- One of two identical halves that join a hoist's load chain to its bottom hook; the hook turns between them.
- Datum: the cross screw's axis at z=0, joint face at y=0, chain upward (mm).
- Chain: 6.35 wire, 20.3 wide. The first link lies in the joint plane, round the screw; the second stands crosswise above it.
- Screw: 7.3 shank, 11.5 head; its nut is 10 across flats. Head and nut each bear 13 from the joint; on the nut's side the plain shank ends 11 from it. The head's top stands 19 from the joint, the screw's end 22.
- Hook: 16 neck, 12.5 long, under a button 25 across and 10 thick; the button's lower face is at z=-38.5 and the hook's collar at z=-51.
- The hoist's head limits height to 16 above the screw.
- 6.67 kN through the pair; 1.5 times without yield.
- Dragged over ground, wet.
- 6,000 a year.

Two equal halves let a welded chain and a one-piece hook be joined with a single screw, and need only one forging die. I choose C45, drop forged with 4° of draft, then milled and zinc plated.

The hook's button rests on a ledge square to the load. A sloping seat would wedge the halves apart. The ledge carries 6,670 N on 274 mm², or 24 MPa. The room above it is 26 mm across and 11 high, and the neck's hole is 16.6, so the hook turns freely.

Each half has a pocket 3.5 mm deep and 23 wide for the first link, and a narrower, deeper one for the second, flared by 9° so that the chain can lean. The frame's top is 30 mm across, which leaves the first pocket's side walls at least 1.2 mm thick there. At 27 mm they would thin to 0.04 mm and leave two 31° edges on each half that can cut a hand guiding the hook. The walls' edges are nearly square, and are deburred after milling, before plating.

Beyond the link's pocket, the plain shank bears on 9.5 mm of metal in the head's half and 7.5 mm in the nut's: 3,335 / (7.3 × 7.5) = 61 MPa at worst. Head and nut sit in a 16 mm recess, 10 mm below the boss's face, so they are not knocked when the hook is dragged.

The model, in CadQuery:

```python
"""Swivel frame."""

from math import cos, radians, sin, tan
import cadquery as cq

FLARE = 9
FORGE_DRAFT = 4
NECK_D, NECK_L, BUTTON_D, BUTTON_T = 16, 12.5, 25, 10
FRAME = [(0, 11.5), (15, 11.5), (22.5, -11), (22.5, -41), (16.5, -50.5), (0, -50.5)]  # its top leaves 1.2 or more beside the first link's pocket
FRAME_BOSS_R, FRAME_BOSS_Y, FRAME_HOLE, FRAME_SINK, FRAME_SEAT = 13.5, 23, 7.4, 16, 13
NECK_HOLE, BUTTON_ROOM = NECK_D + 0.6, (BUTTON_D + 1, BUTTON_T + 1)
LEDGE, LINK_POCKETS = -38.5, [(11.5, 0, 3.5), (6, 13.5, 9)]  # radius, centre and depth for the first and second link


def mouth(r, z, length=25):
    """A round end at height z that opens upward, its left and right walls flared."""
    a = radians(FLARE)
    x0, z0 = r * cos(a), z - r * sin(a)
    x1, z1 = r / cos(a) + length * tan(a), z + length
    return (
        cq.Workplane("XZ")
        .moveTo(-x0, z0)
        .lineTo(-x1, z1)
        .lineTo(x1, z1)
        .lineTo(x0, z0)
        .threePointArc((0, z - r), (-x0, z0))
        .close()
    )


def frame_forging():
    # the front half of the turned body, its top and bottom drafted from the back plane
    top, bottom = FRAME[0][1], FRAME[-1][1]
    rise = FRAME_BOSS_Y * tan(radians(FORGE_DRAFT))
    front = (
        cq.Workplane("YZ")
        .polyline([(0, top), (-FRAME_BOSS_Y, top - rise), (-FRAME_BOSS_Y, bottom + rise), (0, bottom)])
        .close()
        .extrude(30, both=True)
    )
    boss = (
        cq.Workplane("XZ")
        .circle(FRAME_BOSS_R)
        .extrude(FRAME_BOSS_Y, taper=FORGE_DRAFT)
        .faces("<Y")
        .edges()
        .fillet(1)
    )
    return (
        cq.Workplane("XZ")
        .polyline(FRAME)
        .close()
        .revolve(360, (0, 0, 0), (0, 1, 0))
        .intersect(front)
        .union(boss)
    )


ledge = cq.Workplane("XY", origin=(0, 0, LEDGE))
frame = (
    frame_forging()
    .cut(ledge.circle(NECK_HOLE / 2).extrude(-NECK_L))
    .cut(ledge.circle(BUTTON_ROOM[0] / 2).extrude(BUTTON_ROOM[1]))
)
for r, z, depth in LINK_POCKETS:
    frame = frame.cut(mouth(r, z).extrude(depth))

result = (
    frame
    .copyWorkplane(cq.Workplane("XZ", origin=(0, -FRAME_BOSS_Y, 0)))
    .cboreHole(FRAME_HOLE, FRAME_SINK, FRAME_BOSS_Y - FRAME_SEAT)
)
```
